- Two pieces end the fold of a lift arm's elbow, at 150° to either side of straight.
- One is fixed on top of the inner arm, a tube 60 mm wide; the other under the outer arm, a tube 50 mm wide. The gap between the tubes is 19 mm high.
- Both sit centred 190 mm from the elbow's upright axis, the datum.
- Buffers: polyurethane, 80 × 15 × 12 mm, one on each side of the inner arm's piece, each with two M4 screws 50 mm apart.
- Load: a 200 N shove at the handle, 2 m from the axis.
- 600 pieces a year.

The shove arrives as 200 × 2 / 0.19 = 2.1 kN, so the buffer should be met flat, over its whole length. At the end of the fold the two arms lie 30° apart. Each piece therefore has flanks at 15° to its middle line, set back 6 mm from the radial line: half the buffer's thickness. Then the flanks close parallel with the 12 mm buffer between them.

That shape is a length of 80 × 15 flat bar in mild steel with two bevelled saw cuts, from 68 mm wide at the inner end to 111 mm at the outer. At 15 mm high each wedge clears the opposite tube by 4 mm, and the two still overlap by 11 mm in height, which puts 2.4 MPa on the buffer.

Both flanks are tapped for the buffers on both pieces, so there is only one part to make. It is welded on.

The part in build123d (millimetres):

```python
"""Stop wedge. It widens along z, which points away from the elbow's axis; y is upright. The origin is in its middle, 190 mm from that axis."""

import math
from build123d import *

PITCH = {4: 0.7, 5: 0.8, 6: 1, 8: 1.25, 10: 1.5, 12: 1.75, 16: 2, 24: 3}
ELBOW_RANGE = 150  # degrees, to either side of straight
STOP_R, STOP_LONG, STOP_HIGH = 190, 80, 15  # two wedges in the gap between the tubes of inner and outer arm
PAD_THICK = 12
PAD_SCREWS = (-25, 25)
PAD_TAP = 9
PAD_DRILL = 13
STOP_WEDGE = (180 - ELBOW_RANGE) / 2
STOP_HALF = STOP_R * math.tan(math.radians(STOP_WEDGE)) - PAD_THICK / 2 / math.cos(math.radians(STOP_WEDGE))


def sin(degrees):
    return math.sin(math.radians(degrees))


def cos(degrees):
    return math.cos(math.radians(degrees))


def outline(points, plane=Plane.XY, radius=0):
    with BuildSketch(plane) as shape:
        with BuildLine():
            Polyline(*points, close=True)
        make_face()
        if radius:
            fillet(shape.vertices(), radius)
    return shape.sketch


def wedge_flanks():
    """Normals outward, x along the flank."""
    return [Plane((side * STOP_HALF, 0, 0), x_dir=(side * sin(STOP_WEDGE), 0, cos(STOP_WEDGE)), z_dir=(side * cos(STOP_WEDGE), 0, -sin(STOP_WEDGE))) for side in (-1, 1)]


flare = STOP_LONG / 2 * math.tan(math.radians(STOP_WEDGE))
side = [(STOP_HALF - flare, -STOP_LONG / 2), (STOP_HALF + flare, STOP_LONG / 2)]
with BuildPart() as wedge:
    extrude(outline(side + [(-x, z) for x, z in side[::-1]], Plane.XZ), STOP_HIGH / 2, both=True)
    with Locations(*wedge_flanks()):
        with Locations(*[(x, 0) for x in PAD_SCREWS]):
            CounterBoreHole((4 - PITCH[4]) / 2, 4 / 2, PAD_TAP, PAD_DRILL)

result = wedge.part
```
